A pool robot with a single drive motor changes its heading because it is lighter on one side under water. Design the buoyant piece that does this: at least 2.2 N of net lift, kept up at 3 m depth for years in chlorinated water. It sits behind a side cover, against the rim of a flat plate. Two round posts, 168 mm apart, pass that rim plane at 15.1 mm diameter, taper by 1 degree a side and end 18.5 mm beyond it; 8 mm bosses of the cover meet their ends. Measured from the line between the posts, there is room for 25 mm below and 20 mm above, 108 mm each way from the middle, and 37 mm out from the rim plane. It must not rattle or need its own fasteners. One per robot, 20,000 a year.

Lift is volume, so the piece fills most of the room: 208 x 40 mm and 35.5 mm thick. Less the post holes and draft that is about 270 cm³, or 0.27 x 9.81 = 2.6 N before the foam's own small weight.

Closed-cell polypropylene bead foam takes up hardly any water and should bear the 0.3 bar at 3 m; creep over several seasons is to be tested. A hollow moulded box would be lost with its first leak.

The block is steam-moulded in a simple cavity with a flat lid that carries two pins. For that its sides lean 2 degrees and the four corners of its outline have an 8 mm radius. The pins leave two through holes, 14.4 mm at the plate and tapering like the posts, so the foam grips them with 0.7 mm of squeeze. The cover's bosses pass through the same holes with clearance.

The part in CadQuery (millimetres):

```python
"""Pod float. The unbalanced float by which the robot changes its heading.

Drawn in its place on the robot: x points from the plate out to the side cover (the pod), and z points up.
The rim plane is x = 157.5; the line between the posts lies at z = 172, with its middle at y = 0.
"""

import cadquery as cq

POD_SCREWS = [(-84, 172), (84, 172)]
POD_FLOAT, POD_FLOAT_X, POD_POST = (104, 150, 190, 8), 193, 15.4  # half length, foot, top, corner; only the right pod has one, on its posts
PLATE_RIM_X = 157.5

half, foot, top, corner = POD_FLOAT
depth = POD_FLOAT_X - PLATE_RIM_X

profile = (
    cq.Sketch()
    .push([(0, (foot + top) / 2)])
    .rect(2 * half, top - foot)
    .reset()
    .vertices()
    .fillet(corner)
)

foam = (
    cq.Workplane("YZ", origin=(PLATE_RIM_X, 0, 0))
    .placeSketch(profile)
    .extrude(depth, taper=2)
)

posts = (
    cq.Workplane("YZ", origin=(PLATE_RIM_X, 0, 0))
    .pushPoints(POD_SCREWS)
    .circle((POD_POST - 1) / 2)
    .extrude(depth, taper=1)
)

result = foam.cut(posts)
```
